We need the belly half of a survey drone's centre body, 200 a year. Datum: nose tip, x forward, y left, z up from the plane where it meets the upper half.

- Wing roots: y = ±215, from x = −244 to −604.
- Motor rings, 61.8 mm across: axes at y = ±162, z = 0; the nacelles end at x = −689.
- Longerons, glued in: y = ±55. They take the 3 kN landing load.
- Rear floor with its nuts and studs: down to z = −63, x = −332 to −431.
- Camera window ring, 80 mm across: x = −285, outer face at z = −73.5.
- Launch hook: x = −357; the shuttle's fork needs 38 × 20 mm.
- Service cover, 80 × 140 mm: x = −509.
- Necks of 5.6 mm: pitot at (−395, 170), aerial at (−592, 0).
- Cowl screws, 2.2 mm: x = −681, y = ±162.
- Motor controllers near x = −622 need cooling air.

It flies at 18 m/s and reaches 60 °C in the sun.

The shell is large, thin and curved both ways, and 200 a year does not pay for an injection mould of this size. I form it from ABS sheet with a 1 mm wall. Its rim lies in one plane at the body's widest outline, so it leaves the tool without undercuts.

The belly is 75 mm deep at the camera. That clears the floor's nuts and keeps the surface within 2 mm of the window ring's outer face. The pod blends into the wing section at the roots and swells into half-round nacelles of 32 mm radius, whose 31 mm inside fits the motor rings.

All openings are routed straight up after forming. The window hole leaves 0.3 mm round its ring and the service opening 0.6 mm round its cover. The hook's well is 38 × 20 mm. A 36 × 10 mm slot under each controller lets in air, and 7 mm holes pass the necks of pitot and aerial.

CAD program (FreeCAD, mm):

```python
"""Lower shell."""

import math
import FreeCAD as App
import Part
from FreeCAD import Vector

ROOT_Y, TIP_Y, JOINT_GAP = 215, 955, 0.6  # where panels and winglets part
BODY_WALL = 1.0
LEADING = [(-30, -6), (0, 0), (30, -6), (60, -27), (85, -60), (105, -98), (130, -150), (160, -195), (190, -226), (ROOT_Y, -244),
           (300, -289), (500, -396), (700, -503), (790, -552), (860, -598), (910, -639), (TIP_Y, -684)]  # y, x
TRAILING = [(0, -688), (56, -688), (66, -682), (85, -660), (125, -626), (170, -607), (200, -603), (ROOT_Y, -604)]  # y, x
SWEEP = 18.6  # trailing edge and hinge line
EDGE, WEDGE, WEDGE_L = 0.6, 0.075, 60  # half the trailing edge; slope and length of the straight run ahead of it
CAMBER = {1: 0.206, -1: 0.007}  # fullness of the section above and below
REFLEX = 0.04  # rise of the mean line to the trailing edge; it trims the wing for cruise with the balance point at x = -395
CROWN = {1: [(-688, 0), (-640, 18), (-540, 34), (-440, 47), (-340, 59), (-260, 67), (-190, 70), (10, 70)],  # x, height of the deck
         -1: [(-688, 0), (-640, 16), (-540, 46), (-440, 66), (-340, 74), (-260, 75), (-190, 75), (10, 75)]}  # depth of the keel
CROWN_SPAN = {1: 320, -1: 230}  # where deck and belly would fall to the chord plane
NOSE = {1: (190, 3.4), -1: (290, 1.7)}  # length and bluntness of the nose, above and below
SHOULDER = [(-688, 72), (-540, 110), (-400, 129), (-250, 133), (10, 133)]  # x, half the width of the pod
BLEND, BLEND_OUT = 76, {1: 38, -1: 30}  # run from pod to wing, and its end outside the shoulder
NACELLE_Y, NACELLE_END, NACELLE_R = 162, -689, 32
NACELLE = [(NACELLE_END, NACELLE_R), (-640, NACELLE_R), (-595, 31), (-550, 26.5), (-515, 20), (-490, 12.5), (-476, 5)]  # x, radius
FAIRING_H, FAIRING_W = 7, 14  # fillet between nacelle and wing
BODY_STATIONS = tuple(range(-224, 225, 7))
CAMERA_X = -285
WINDOW_RING_D = 80
HOOK_X = -357
HOOK_WELL = (38, 20)
PITOT_AT, AERIAL_X = (-395, 170), -592
SERVICE_X = -509
SERVICE = (80, 140)
INTAKE_X, INTAKE = -612, (36, 10)  # cooling air, under each controller
COWL_SCREW = 8
ROOT_IN = ROOT_Y - JOINT_GAP / 2
TAN_SWEEP = math.tan(math.radians(SWEEP))


def faired(rows, at):
    """The value at a station, on a smooth curve through rows of (station, value) that never overshoots them."""
    k = min(max(sum(r[0] <= at for r in rows) - 1, 0), len(rows) - 2)
    rates = [(rows[i + 1][1] - rows[i][1]) / (rows[i + 1][0] - rows[i][0]) for i in (max(k - 1, 0), k, min(k + 1, len(rows) - 2))]
    p, q = (2 * a * b / (a + b) if a * b > 0 else 0 for a, b in zip(rates, rates[1:]))
    (x0, a), (x1, b) = rows[k], rows[k + 1]
    h, t = x1 - x0, (at - x0) / (x1 - x0)
    return (1 + 2 * t) * (1 - t) ** 2 * a + t * (1 - t) ** 2 * h * p + t * t * (3 - 2 * t) * b + t * t * (t - 1) * h * q


def ease(t):
    t = min(max(t, 0), 1)
    return t * t * (3 - 2 * t)


def leading(y):
    return faired(LEADING, abs(y))


def trailing(y):
    return faired(TRAILING, abs(y)) if abs(y) < ROOT_Y else TRAILING[-1][1] - (abs(y) - ROOT_Y) * TAN_SWEEP


def aerofoil(s, chord, side):
    """Height of the reflexed section at the fraction s of its chord; side is 1 above and -1 below."""
    nose = min(s * chord / max(chord - WEDGE_L, 0.6 * chord), 1)
    return (EDGE + (WEDGE - side * REFLEX) * chord * (1 - s)) * math.sqrt(nose * (2 - nose)) + CAMBER[side] * chord * math.sqrt(nose) * (1 - nose) ** 2.2


def height(s, y, side):
    """Height of the skin: the wing's section, blended into the pod and raised round the nacelles."""
    y, chord = abs(y), leading(y) - trailing(y)
    if y >= ROOT_Y:
        return aerofoil(s, chord, side)
    x, root_chord = leading(y) - s * chord, leading(ROOT_Y) - trailing(ROOT_Y)
    wing = aerofoil(s, root_chord + (chord - root_chord) * math.exp((y - ROOT_Y) / 150), side)
    length, bluntness = NOSE[side]
    nose = math.sqrt(1 - (1 - min(s * chord / (length - 0.6 * math.hypot(y, 10)), 1)) ** bluntness)
    crown = faired(CROWN[side], x + (trailing(0) - trailing(y)) * s ** 6)
    pod = (EDGE + crown * (1 - (y / CROWN_SPAN[side]) ** 2)) * nose
    body = wing + (pod - wing) * ease((faired(SHOULDER, x) + BLEND_OUT[side] - y) / BLEND)
    radius = faired(NACELLE, x) if x < NACELLE[-1][0] else 0
    return body + FAIRING_H * ease((radius - body) / 20) * ease((radius + FAIRING_W - abs(y - NACELLE_Y)) / 20) * ease((1 - s) * chord / 40)


def chordwise(u):
    """Fractions of the chord, close together at both edges."""
    return min((1 - math.cos(u * math.pi / 2) + ease(u)) / 2, 1)


def skin_point(u, y, side, depth=0):
    s = chordwise(u)
    point = Vector(leading(y) + s * (trailing(y) - leading(y)), y, side * height(s, y, side))
    if not depth:
        return point
    along = skin_point(min(u + 0.001, 1), y, side) - skin_point(u - 0.001, y, side) if u else Vector(0, 0, side)
    normal = along.cross(skin_point(u, y + 0.5, side) - skin_point(u, y - 0.5, side)).normalize() * side
    flat = Vector(normal.x, 0, normal.z)
    return point + flat * (depth / flat.dot(flat))


def even_spline(points, start, end):
    """Cubic spline with its knots one apart at the points, and the given derivatives at its ends."""
    last = len(points) - 1
    rates, factors = [start], [0.0]
    for i in range(1, last):
        factors.append(1 / (4 - factors[-1]))
        rates.append(((points[i + 1] - points[i - 1]) * 3 - rates[-1]) * factors[-1])
    rates.append(end)
    for i in range(last - 1, 0, -1):
        rates[i] = rates[i] - rates[i + 1] * factors[i]
    inner = [points[i] * 2 - points[i + 1] + (rates[i] * 2 + rates[i + 1]) * (1 / 3) for i in range(1, last)]
    poles = [points[0], points[0] + start * (1 / 3), *inner, points[-1] - end * (1 / 3), points[-1]]
    curve = Part.BSplineCurve()
    curve.buildFromPolesMultsKnots(poles, [4] + [1] * (last - 1) + [4], [float(k) for k in range(last + 1)], False, 3)
    return curve.toShape()


def section(y, side, depth, count):
    """Half a section of the skin, or of the room inside it, which runs on past the rim."""
    points = [skin_point(k / count, y, side, depth) for k in range(count + 1)]
    start = Vector(0, 0, side) * (points[1] - points[0]).Length
    points = [points[0] - start, *points] if depth else points
    a, b = points[0], points[-1]
    if depth:
        back = [b, b + Vector(-1.5, 0, -0.3 * side), Vector(b.x - 1.5, y, -14 * side), Vector(a.x, y, -14 * side), a]
    else:
        back = [b, Vector(b.x, y, 0), a]
    return Part.Wire([even_spline(points, start, b - points[-2]), *Part.makePolygon(back).Edges])


def half_body(side, depth):
    """Half of the body, carried on 5 mm past the chord plane, or the room inside it."""
    loft = Part.makeLoft([section(y, side, depth, 36) for y in BODY_STATIONS], True, False, False, 8)
    if depth:
        return loft
    rim = min(loft.Faces, key=lambda f: abs(f.CenterOfMass.z))
    collar = rim.extrude(Vector(0, 0, -5 * side))
    return Part.Solid(Part.Shell([f for f in loft.Faces + collar.Faces if abs(f.CenterOfMass.z) > 0.01]))


def nacelle(depth):
    rim = [Vector(x, 0, r - depth * math.hypot(1, 2 * (faired(NACELLE, x) - faired(NACELLE, x - 0.5)))) for x, r in NACELLE[1:]]
    end = NACELLE_END - 11 * depth
    curve = Part.BSplineCurve()
    curve.interpolate(Points=rim, InitialTangent=Vector(1, 0, 0), FinalTangent=Vector(14, 0, -9))
    back = Part.makePolygon([rim[-1], Vector(rim[-1].x, 0, 0), Vector(end, 0, 0), Vector(end, 0, rim[0].z), rim[0]])
    profile = Part.Face(Part.Wire([curve.toShape(), *back.Edges]))
    return profile.revolve(Vector(0, 0, 0), Vector(1, 0, 0), 360)


def hull(side, depth):
    """Upper or lower half of the centre body with its nacelles, or the room inside it; both run on past the chord plane."""
    pod = nacelle(depth)
    return half_body(side, depth).fuse([pod.translated(Vector(0, y, 0)) for y in (NACELLE_Y, -NACELLE_Y)])


def round_hole(x, y, radius):
    return Part.makeCylinder(radius, 200, Vector(x, y, -100))


def rounded_hole(x, length, width, radius):
    box = Part.makeBox(length, width, 200, Vector(x - length / 2, -width / 2, -100))
    return box.makeFillet(radius, [e for e in box.Edges if e.BoundBox.ZLength > 199])


def slot_hole(x, y, length, width):
    r, h = width / 2, (length - width) / 2
    a, b = Vector(x - h, y - r, -100), Vector(x + h, y - r, -100)
    c, d = Vector(x + h, y + r, -100), Vector(x - h, y + r, -100)
    outline = Part.Wire([
        Part.LineSegment(a, b).toShape(),
        Part.Arc(b, Vector(x + h + r, y, -100), c).toShape(),
        Part.LineSegment(c, d).toShape(),
        Part.Arc(d, Vector(x - h - r, y, -100), a).toShape(),
    ])
    return Part.Face(outline).extrude(Vector(0, 0, 200))


def belly_openings():
    """Camera window, hook, service cover, intakes, pitot, aerial and cowl screws."""
    return [
        round_hole(CAMERA_X, 0, WINDOW_RING_D / 2 + 0.3),
        rounded_hole(HOOK_X, *HOOK_WELL, 3),  # the shuttle's fork reaches in here
        rounded_hole(SERVICE_X, SERVICE[0] + 1.2, SERVICE[1] + 1.2, 5.6),
        *[slot_hole(INTAKE_X, y, *INTAKE) for y in (NACELLE_Y, -NACELLE_Y)],
        round_hole(*PITOT_AT, 3.5),
        round_hole(AERIAL_X, 0, 3.5),
        *[round_hole(NACELLE_END + COWL_SCREW, y, 1.5) for y in (NACELLE_Y, -NACELLE_Y)],
    ]


side = -1
openings = belly_openings()

part = hull(side, 0).common(Part.makeBox(2000, 2 * ROOT_IN, 200, Vector(-1000, -ROOT_IN, -200)))
part = part.cut(hull(side, BODY_WALL))
part = part.cut(openings)

result = part
Part.show(result)
```
